Before a taped component is handed on, its leads are cut just above the tape. This is the moving half of that cutter; a fixed blade meets it at the leads' row. Measured back from the row's middle, it pivots at 26 mm on a shoulder screw, whose M6 thread is screwed tight into it, carries a 3 mm pin at 42 mm (2 mm to the side), and is driven at 142 mm by a slot 8.1 mm wide that moves 10 mm with 121 N. Heights count from the cut: the tape may come to 0.5 mm below, the tips of the gripping jaws lie 2.4 mm above once shut on the leads but swing in from 7.4 mm to each side, where they hang at 1.3 mm, and a spring leaf lies on the lever at 5.1 mm. Up to three 0.7 mm leads need 462 N together. 100 a year.

The lever has to turn 121 N into more than 462 N. Its arms are 116 and 26 mm, which gives 540 N and opens the blade by 2.2 mm.

It is milled from O1 flat stock, hardened at the blade, and ground on its flat underside, which is the cutting plane and clears the tape. The body is 5.1 mm thick, but round the leads it thins to 0.8 mm to pass under the shut jaws with 1.6 mm to spare. The swing of the jaws sets this thickness: over the blade's outer edge, 6.9 mm from the leads, their tips pass at 1.32 mm, which leaves 0.5 mm; a 1.3 mm blade would have only 0.02 mm. The fixed blade lies under the other jaw in the same way, and its designer is asked to thin it to 0.8 mm too. The edge has a 35° bevel on top and a 0.15 mm land, so it doesn't chip.

Where the thin blade joins the body, 540 N at 5 mm bends a section of about 6.7 x 0.8 mm with some 450 N/mm², easy for hardened steel. The long arm tapers toward the tail and stays under 70 N/mm². Its end is an 8 mm round, which rolls in the slot as the lever swings.

The model, in CadQuery, has a plain 6 mm hole at the pivot in place of the M6 thread:

```python
"""Nipper. The moving blade and its lever, as it stands when shut."""

import math
import cadquery as cq

FORK_Z = 5.2
FORK_TIP = -5.5
FORK_PIN_AT = (-2, 42)
NIPPER_PIVOT = 26
NIPPER_TAIL = 142
NIPPER_BALL = 8
BLADE_T = 0.8  # the jaws' tips pass over its outer edge at 1.32 as they swing shut
BLADE_END = 5
BLADE_LAND = 0.15
BLADE_ANGLE = 35


def outline(corners):
    """A sketch through corners (u, v), or (u, v, radius) where one is rounded."""
    points = [corner[:2] for corner in corners]
    sketch = cq.Sketch().polygon(points + points[:1])
    for u, v, radius in (corner for corner in corners if len(corner) == 3):
        sketch = sketch.reset().vertices(cq.selectors.NearestToPointSelector((u, v, 0))).fillet(radius)
    return sketch.reset()


def blade(body, side):
    """Thins a nipper's half to pass under the jaws, and bevels its edge; the flat underside clears the widest tape by 0.5."""
    run = (BLADE_T - BLADE_LAND) / math.tan(math.radians(BLADE_ANGLE))
    length = BLADE_END - FORK_TIP
    relief = cq.Workplane("XY", origin=(0, FORK_TIP, BLADE_T)).box(
        60, length, FORK_Z - BLADE_T, centered=(True, False, False)
    )
    bevel = (
        cq.Workplane("XZ", origin=(0, FORK_TIP, 0))
        .polyline([(0, BLADE_LAND), (side * run, BLADE_T), (0, BLADE_T)])
        .close()
        .extrude(-length)
    )
    return body.cut(relief).cut(bevel)


neck, height = NIPPER_BALL / 2 - 1.2, FORK_Z - 0.1
profile = outline(
    [
        (0, FORK_TIP),
        (0, 3.5),
        (-2, 7, 2),
        (8, 21, 4),
        (8, 34, 10),
        (neck, NIPPER_TAIL - 8),
        (neck, NIPPER_TAIL),
        (-neck, NIPPER_TAIL),
        (-neck, NIPPER_TAIL - 8),
        (-9, 34),
        (-12, 12, 4),
        (-7, 4, 2),
        (-6, FORK_TIP),
    ]
)
lever = cq.Workplane("XY").placeSketch(profile).extrude(height)
lever = lever.union(cq.Workplane("XY").center(0, NIPPER_TAIL).circle(NIPPER_BALL / 2).extrude(height))
lever = blade(lever, -1)
lever = lever.cut(cq.Workplane("XY").center(0, NIPPER_PIVOT).circle(6 / 2).extrude(height))
lever = lever.cut(cq.Workplane("XY").center(*FORK_PIN_AT).circle(3 / 2).extrude(height))

result = lever
```
